The part is a plate through which a robot's cable bundle enters the elbow. It closes a port in the housing and holds the clamp of a corrugated conduit, 34 mm outside, that flexes each time the elbow moves.

Take the middle of the port's face as datum. The face is 100 mm wide and 88 mm high, with an opening of about 70 × 70 mm. It has M5 threads at the corners of an 86 × 72 mm rectangle. The conduit's axis meets the plate 8 mm below the datum. Its clamp is 62 × 52 × 16 mm, centred on that axis, with M4 screws on a 50 × 38 mm rectangle. A split rubber bush, 34 mm outside, is squeezed into the plate round the leads.

The clamp is fitted after the plate is on, when nobody can reach behind it. Dusty shop, 200 plates a year.

Because nobody can reach behind the plate when the clamp goes on, the plate has to carry the threads itself. That sets its thickness: 4.76 mm of S235 gives an M4 screw nearly seven turns. Thin sheet would need nuts or inserts.

The outline is the port's full 100 × 88 mm with 6 mm corners. Four 5.5 mm holes take the M5 screws, whose heads stay clear of the clamp on both sides.

The cable hole is 33 mm, 1 mm under the bush, so the bush is held by its own squeeze and covers the cut edge where the leads pass. It sits 8 mm below the middle, with the four M4 threads round it.

The outline, cable hole and screw holes are laser cut. The M4 holes are drilled and tapped in a jig, and the plate is powder coated with these threads plugged, since powder in them would stop the screws.

The model, in CadQuery:

```python
"""Port plate. The origin is the middle of the port's face; y points down and z out of the housing."""

import cadquery as cq

CLEARANCE = {3: 3.4, 4: 4.5, 5: 5.5, 6: 6.6, 8: 9, 10: 11, 12: 13.5, 16: 18}
PLATE = 4.76
PORT_SIZE = (100, 88)
PORT_SCREWS = (86, 72)
BLOCK_SCREWS = (50, 38)
BLOCK_AT = (0, 8)
PORT_HOLE = 33
BLOCK_THREAD = 4  # M4, tapped right through the plate

result = (
    cq.Workplane("XY")
    .box(*PORT_SIZE, PLATE, centered=(True, True, False))
    .edges("|Z")
    .fillet(6)
    .faces(">Z")
    .workplane(origin=(0, 0, PLATE))
    .rarray(*PORT_SCREWS, 2, 2)
    .hole(CLEARANCE[5])
    .center(*BLOCK_AT)
    .hole(PORT_HOLE)
    .rarray(*BLOCK_SCREWS, 2, 2)
    .hole(BLOCK_THREAD)
)
```
